Compressed air at up to 7 bar crosses between the halves of a robot tool changer through this seal, which is made and broken at every tool change in dust and oil mist. Measured from the master's mating face, it sits in a plain bore 23 mm wide and 9.5 mm deep, around a rigid tube 13.8 mm across that reaches from the bore's floor to 1.2 mm above the face. The tool half closes on it with a 90° cone, 22 mm wide at its own face, which stops 0.06 to 0.34 mm from the master's, usually 0.2 mm. It must stay in place when the tool leaves and be changeable by hand; 1,600 are needed a year.

Oil mist and repeated squeezing call for nitrile rubber, and the round shape suits a simple compression mould.

From 0.2 to 3 mm below the face it is 23.4 mm across, 0.4 mm over the bore, so it grips and seals there. The hole is 13.5 mm, so the 13.8 mm tube pushes the rubber outward and keeps it in when the tool leaves. No glue is needed, and a worn seal pulls out by hand.

Above the face it steps in to a nose 17.2 mm across, 3.4 mm high. With the halves 0.2 mm apart, the cone presses the nose by 0.8 mm. At the widest gap of 0.34 mm about 0.66 mm is left, so it still seals.

Rubber changes shape but hardly changes volume. Below the grip the bushing therefore narrows to 19.4 mm, which gives the squeezed rubber somewhere to go.

CAD program (CadQuery, mm):

```python
"""Large air bushing."""

import cadquery as cq

LARGE = dict(bushing_d=23, bushing_bore=13.8, lift=-0.2, seat_d=22)
BUSHING_DEPTH, GRIP_DEPTH, FOOT_RELIEF = 9.5, 3, 1.8  # below its grip a bushing is slimmer, so that the squeezed rubber has room
RIB_H, RIB_STEP, NOSE_H, NOSE_SQUEEZE = 1.6, 0.4, 3.6, 0.8  # its two ribs; the tool plate's cone presses the nose down so far
RUBBER_GRIP, COLLAR_GRIP = 0.4, 0.3  # the rubber is so much over its bore, and its hole so much under the rigid tube
RACE_PROUD = 0.2  # the faces of the two halves usually stay so far apart


def air_bushing_section(line):
    rim, bore, lift = (line["bushing_d"] + RUBBER_GRIP) / 2, (line["bushing_bore"] - COLLAR_GRIP) / 2, line["lift"]
    foot, top = line["bushing_d"] / 2 - FOOT_RELIEF, lift + NOSE_H
    nose = line["seat_d"] / 2 + RACE_PROUD - top + NOSE_SQUEEZE
    return cq.Workplane("XZ").polyline([
        (bore, -BUSHING_DEPTH), (foot, -BUSHING_DEPTH), (foot, foot - rim - GRIP_DEPTH), (rim, -GRIP_DEPTH), (rim, lift),
        (rim - RIB_H, lift + RIB_H), (rim - RIB_H - RIB_STEP, lift + RIB_H), (nose, top), (bore, top),
    ]).close()


bushing = air_bushing_section(LARGE).revolve(360, (0, 0, 0), (0, 1, 0))

result = bushing
```
